Under each ratchet buckle of an exoskeleton's calf cuff, something soft must lie between metal and shin; it takes no pull. From the middle of the shin, with x towards the leg's outer side, the front is flat for 11 mm to each side and then curves at a radius of 57 mm; the buckle covers x = −32 to 39 and is 30 mm wide, and a 25 mm webbing, to which this part is sewn, leads from it round the inner side. The next buckle sits 44 mm along the leg, patients wear it for hours, and 240 are used a year.

A padded tongue, 4 mm thick, is cut from polyester cloth with a sealed edge and set over a form. Under the buckle's middle it is 42 mm wide. That leaves at least 5 mm of padding on each side where the buckle is widest, and 2 mm between neighbouring tongues.

Its outer end is a half circle that reaches x = 44, 5 mm past the buckle, so no corner digs in. Toward the inner side it follows the 57 mm curve through 65 degrees and narrows to 32 mm, still 3.5 mm wider than the webbing on each side.

The seam of its edge binding runs 5 mm inside the outline round the free end. Since the webbing carries the pull, the tongue needs no reinforcement, only the stitches that keep it in place.

CAD program (FreeCAD, mm):

```python
"""Calf strap."""

import FreeCAD as App
import Part
from FreeCAD import Vector

CUFF_FLAT = 22
CUFF_STRAP_T = 4
CUFF_R = {"Thigh": 64, "Calf": 57}
CUFF_STRAPS = {"Thigh": (72, 62), "Calf": (44, 42)}  # spacing, width
CUFF_STRAP_TIP = 44
TONGUE_TURN = 65
SEAM_WIDE = 1.5
SEAM_DEEP = 0.25
HEM = 5


def bowed(start, centre, radius, z, height):
    """A plate with a square end at x = start and a half-round end about x = centre."""
    a, b = Vector(start, -radius, z), Vector(centre, -radius, z)
    c, d = Vector(centre, radius, z), Vector(start, radius, z)
    wire = Part.Wire([
        Part.LineSegment(a, b).toShape(),
        Part.Arc(b, Vector(centre + radius, 0, z), c).toShape(),
        Part.LineSegment(c, d).toShape(),
        Part.LineSegment(d, a).toShape(),
    ])
    return Part.Face(wire).extrude(Vector(0, 0, height))


def swung(radius, angle, share=1):
    """Turns about the axis of the bend, which starts at the end of the flat."""
    turn = App.Rotation(Vector(0, 1, 0), -angle * share)
    return App.Placement(Vector(0, 0, 0), turn, Vector(-CUFF_FLAT / 2, 0, -radius))


def cuff_strap(limb):
    """The padded tongue under a buckle. It is sewn to the band, and carries no pull."""
    half, end_half, t = CUFF_STRAPS[limb][1] / 2, 16, CUFF_STRAP_T
    x = -CUFF_FLAT / 2
    flat = bowed(x, CUFF_STRAP_TIP - half, half, 0, t)

    # The bend narrows evenly along its length
    wires = []
    for k in range(9):
        share = k / 8
        y = half + (end_half - half) * share
        place = swung(CUFF_R[limb], TONGUE_TURN, share)
        corners = [Vector(x, -y, 0), Vector(x, y, 0), Vector(x, y, t), Vector(x, -y, t)]
        points = [place.multVec(p) for p in corners]
        wires.append(Part.makePolygon(points + points[:1]))
    bend = Part.makeLoft(wires, True, False)

    end = Part.makeBox(1, 2 * end_half, t, Vector(x - 1, -end_half, 0))
    end = end.transformed(swung(CUFF_R[limb], TONGUE_TURN).toMatrix())
    return flat.multiFuse([bend, end]).removeSplitter()


def cuff_strap_seam(limb):
    """The seam of the tongue's edge binding: its ends' x, and the centre and radius of its bow."""
    half = CUFF_STRAPS[limb][1] / 2
    return -CUFF_FLAT / 2 + 1, CUFF_STRAP_TIP - half, half - HEM


limb = "Calf"

start, centre, radius = cuff_strap_seam(limb)
floor = CUFF_STRAP_T - SEAM_DEEP
seam = bowed(start, centre, radius + SEAM_WIDE / 2, floor, SEAM_DEEP).cut(
    bowed(start, centre, radius - SEAM_WIDE / 2, floor, SEAM_DEEP)
)

result = cuff_strap(limb).cut(seam).removeSplitter()
Part.show(result)
```
